- When a robot's shoulder is set to zero, a Ø3 gauge pin is pushed through this plate into a hole in the turning neck. The plate fixes where the pin stands.
- Datum: the pin's axis, which points at the shoulder axis.
- Housing: an upright flat, 18 mm wide, from 4 to 23.5 mm above the pin. M3 threads on its centre line at 7 and 14.5 mm.
- Neck: Ø100, its surface 7.8 mm behind the flat. It turns freely once the pin is out.
- The tool works up to 550 mm from the shoulder axis.
- No load but the hand on the pin. Indoors; nothing should catch a sleeve.
- Quantity: 500 a year.

The pin stands 4 mm below the housing's edge, so the plate has to hang past it. I cut it from 3 mm 5052, 26 mm tall and 16 wide, which fits the 18 mm flat. Its lower end is 2.5 mm under the pin's axis.

A notch 3.2 mm wide, open at the bottom, takes the pin. At 3 mm it would have no clearance round a Ø3 pin, and a laser holds about ±0.1 mm, so it could come out 0.1 mm too narrow. At 3.2 mm it comes out at least 3.1 mm wide. Paint 0.06 mm thick on both sides would close that to 2.98 mm, so the notch is masked before the plate is painted. Its round top sets the height and its sides set the angle. A laser cuts outline, notch and holes in one go. The M3 holes are countersunk, which centres the plate on its screws and leaves no heads standing out. Toward its lower end the plate narrows to 10 mm, and its outer corners are rounded. The corners at the notch's mouth are rounded by 1 mm, and after the laser the edges of both faces get a 0.3 mm chamfer, since left sharp they could catch a sleeve. The back needs it too, because the lower end hangs clear of the housing.

This is a coarse reference: 0.1 mm of play at the neck's 50 mm radius becomes 1.1 mm at 550 mm, and the 0.3 mm that the notch can have, behind its front chamfer 60.5 mm from the axis, becomes 2.7 mm, so fine positions still have to be taught.

The part in FreeCAD (millimetres):

```python
"""Zero plate, lying on its back: y is up and z points away from the shoulder axis. The origin is the middle of its lower end, 2.5 below the pin's axis."""

import FreeCAD as App
import Part
from FreeCAD import Vector

ZERO_W = 16
ZERO_H = 26
ZERO_T = 3
ZERO_SCREWS = (9.5, 17)  # above the plate's lower end
GAUGE_D, ZERO_NOTCH = 3, 2.5  # at zero, a gauge pin passes the top of the plate's notch into the neck
NOTCH_PLAY = 0.2  # the notch's width over the pin's, since a laser holds about 0.1 either way
MOUTH_R = 1  # corners at the notch's mouth
EDGE_BREAK = 0.3  # chamfer on cut edges that a hand meets
CLEAR = {3: 3.4, 4: 4.5, 5: 5.5, 6: 6.6, 8: 9}
SINK_M3 = 6.8


def half_section(corners):
    """The face that is revolved about z."""
    points = [Vector(r, 0, z) for r, z in corners]
    return Part.Face(Part.makePolygon(points + points[:1]))


def drill(part, at, d, depth, countersink):
    """Cuts countersunk through holes, downwards from their mouths, into the part."""
    r = d / 2
    section = half_section([(0, 0.3), (countersink / 2 + 0.3, 0.3), (r, r - countersink / 2), (r, -depth - 1), (0, -depth - 1)])
    tool = section.revolve(Vector(0, 0, 0), Vector(0, 0, 1), 360)
    for p in at:
        part = part.cut(tool.translated(p))
    return part


def break_edges(part):
    """Chamfers all round the lowest and the highest face of the part."""
    edges = [e for e in part.Edges if abs(e.CenterOfMass.z - ZERO_T / 2) > ZERO_T / 2 - 0.01]
    return part.makeChamfer(EDGE_BREAK, edges)


def zero_blank():
    corners = [(-5, 0), (5, 0), (ZERO_W / 2, 14), (ZERO_W / 2, ZERO_H), (-ZERO_W / 2, ZERO_H), (-ZERO_W / 2, 14)]
    points = [Vector(x, y, 0) for x, y in corners]
    blank = Part.Face(Part.makePolygon(points + points[:1])).extrude(Vector(0, 0, ZERO_T))
    blank = blank.makeFillet(1.5, [e for e in blank.Edges if abs(e.CenterOfMass.z - ZERO_T / 2) < 0.01])

    # notch for the gauge pin, masked from the paint
    r = (GAUGE_D + NOTCH_PLAY) / 2
    right, left = Vector(r, ZERO_NOTCH, -1), Vector(-r, ZERO_NOTCH, -1)
    low_right, low_left = Vector(r, -ZERO_NOTCH, -1), Vector(-r, -ZERO_NOTCH, -1)
    outline = Part.Wire([
        Part.LineSegment(low_right, right).toShape(),
        Part.Arc(right, Vector(0, ZERO_NOTCH + r, -1), left).toShape(),
        Part.LineSegment(left, low_left).toShape(),
        Part.LineSegment(low_left, low_right).toShape(),
    ])
    blank = blank.cut(Part.Face(outline).extrude(Vector(0, 0, ZERO_T + 2)))

    mouth = [
        e for e in blank.Edges
        if abs(e.CenterOfMass.z - ZERO_T / 2) < 0.01
        and abs(e.CenterOfMass.y) < 0.01
        and abs(abs(e.CenterOfMass.x) - r) < 0.01
    ]
    return blank.makeFillet(MOUTH_R, mouth)


plate = break_edges(zero_blank())
plate = drill(plate, [Vector(0, y, ZERO_T) for y in ZERO_SCREWS], CLEAR[3], ZERO_T, SINK_M3)

result = plate
Part.show(result)
```
